Between the white upper cover and the recessed black lower panel of a laser cutter's front runs a narrow grey band. Please design it.

From the machine's centreline, front face and floor: the white cover above starts 345 mm left of centre, turns the right corner at 1050 mm with a 70 mm radius, and ends 210 mm back. Its lower edge is at 612 mm. The band must lie flush with it, with a 2 mm joint. Below, the black panel stands 60 mm further back and ends at 551 mm. A flat shelf at 552 to 554 mm bridges that step and carries the band. The side band takes over 212 mm behind the front. At the left end, 345 mm from centre, the head of a light pillar butts flush against the band from 552 to 605 mm; the pillar hangs from the band and weighs about 1.1 kg with its lamp and diffuser. Brackets behind the front face leave 20 mm of depth.

It bears no load except the pillar, hands and knees, and shows no fasteners.

A band this narrow shows every kink, so it is a single strip of 1.9 mm DC01 rather than two pieces joined at the corner. It is 58 mm high, from the shelf's underside up to 610 mm, which leaves the 2 mm joint.

The strip runs from 345 mm left of centre to the right corner, is rolled there to the same 70 mm radius as the cover above, and goes 210 mm back to meet the side band.

It has no holes. Its left end is welded from behind to the light pillar, over the 53 mm of height that they share. The shelf is stitch-welded to its inside and stiffens the lower edge against a knee. Edges are broken by 0.3 mm before the silver-grey powder coat, since hands can reach the lower one.

CAD program (build123d, mm):

```python
"""Front band."""

import math
from build123d import *

UP = (0, 0, 1)
RIGHT = (1, 0, 0)
REAR = (0, 1, 0)
SKIN = 1.9
BED_TOP = 550
HALF = 1050
LEDGE_Z = 610
CORNER_R = 70
RETURN_Y = 210
SEAM_X = -345
BAND_Z = BED_TOP + SKIN


def corner(before, at, after, radius):
    """Start, middle and end of the arc that rounds a corner."""
    a, b = (before - at).normalized(), (after - at).normalized()
    half = math.acos(a.dot(b)) / 2
    return at + a * (radius / math.tan(half)), at + (a + b).normalized() * (radius / math.sin(half) - radius), at + b * (radius / math.tan(half))


def outline(points):
    """A sketch through corners (u, v) or (u, v, radius)."""
    spots = [Vector(p[0], p[1]) for p in points]
    turns = [corner(spots[k - 1], spots[k], spots[(k + 1) % len(spots)], p[2]) if len(p) > 2 else (spots[k],) for k, p in enumerate(points)]
    edges = []
    for turn, following in zip(turns, turns[1:] + turns[:1]):
        if len(turn) == 3:
            edges.append(Edge.make_three_point_arc(*turn))
        if (following[0] - turn[-1]).length > 1e-6:
            edges.append(Edge.make_line(turn[-1], following[0]))
    return Face(Wire(edges))


def prism(axis, span, *outlines, mode=Mode.ADD):
    """Extrudes outlines over a span of an axis. Their corners are (y, z) for x, (x, z) for y and (x, y) for z."""
    plane, way = {"x": (Plane.YZ, RIGHT), "y": (Plane.XZ, REAR), "z": (Plane.XY, UP)}[axis]
    extrude([Pos(Vector(way) * min(span)) * (plane * outline(points)) for points in outlines], amount=max(span) - min(span), dir=way, mode=mode)


def fold(axis, span, t, line):
    """Sheet of thickness t, lying on the left of a line and bent at its corners: inside radius t, or a third number as the outside radius."""
    spots = [Vector(p[0], p[1]) for p in line]
    normals = [Vector(a.Y - b.Y, b.X - a.X).normalized() for a, b in zip(spots, spots[1:])]
    near, far = [], []
    for k, (point, spot) in enumerate(zip(line, spots)):
        a, b = normals[max(k - 1, 0)], normals[min(k, len(normals) - 1)]
        other = spot + (a + b) * (t / (1 + a.dot(b)))
        outside = point[2] if len(point) > 2 else 2 * t
        radii = [(), ()] if a is b else [(outside,), (outside - t,)][:: 1 if a.cross(b).Z > 0 else -1]
        near.append((spot.X, spot.Y, *radii[0]))
        far.append((other.X, other.Y, *radii[1]))
    prism(axis, span, near + far[::-1])


with BuildPart() as band:
    fold("z", (BAND_Z, LEDGE_Z), SKIN, [(SEAM_X, 0), (HALF, 0, CORNER_R), (HALF, RETURN_Y)])

result = band.part
```
